Steel wafer frames slide into a cassette until their round rear corners, of 148 mm radius, meet a stop on each side wall. The stop sits on the wall's inner face, held by two M3 screws that come through the wall 14.9 and 160.7 mm above the seat and reach 4.2 mm past that face; the seated frames' centre lies 132 mm from the face and 78.4 mm ahead of the screw line, and the 25 frames occupy heights from 12.5 to 166 mm. With the cassette standing mouth up, all the frames press on each stop with 53 N in total. Left and right together come to 2,400 a year, and they get wet.

A corner pressed on a sharp edge would mark both pieces, so the stop meets the frame on a flat bevel tangent to its rim. At this position the tangent lies 30° off the wall, and the bevel is cut to that angle, 2 mm deep.

The piece is 6063 flat bar, 12 mm wide and 5 thick, sawn to 174 mm so that it reaches past the lowest and highest frames. The bevels are milled and the finish is anodising. Both long edges carry the same bevel and the holes are symmetric, so one part serves both walls.

The two M3 threads go right through, which makes them easy to tap and to rinse. The screws fill 4.2 mm of them and end 0.8 mm below the front face, clear of the frames.

The model, in OpenSCAD:

```openscad
// Rear stop. Lies along x, its back on z = 0.

$fn = 96;
eps = 0.01;

slots = 25;
pitch = 6.34;
first_shelf = 12.5;
slot_w = 4.84;
slot_z = [for (i = [0 : slots - 1]) first_shelf + slot_w / 2 + i * pitch];
stop_l = 174;
stop_w = 12;
stop_t = 5;
stop_bevel = 2;  // the bevel lies flat on the frame's rim
stop_angle = 30;
stop_screw_z = [slot_z[0], slot_z[slots - 2]];
m3 = 3;

function symmetric(half) =
    concat(half, [for (i = [len(half) - 1 : -1 : 0]) [-half[i][0], half[i][1]]]);

stop_section = symmetric([
    [stop_w / 2, 0],
    [stop_w / 2, stop_t - stop_bevel],
    [stop_w / 2 - stop_bevel / tan(stop_angle), stop_t]
]);

module stop() {
    difference() {
        rotate([90, 0, 90])
            linear_extrude(height = stop_l, center = true)
                polygon(stop_section);
        for (side = [-1, 1])
            translate([side * (stop_screw_z[1] - stop_screw_z[0]) / 2, 0, -eps])
                cylinder(h = stop_t + 2 * eps, d = m3);
    }
}

stop();
```
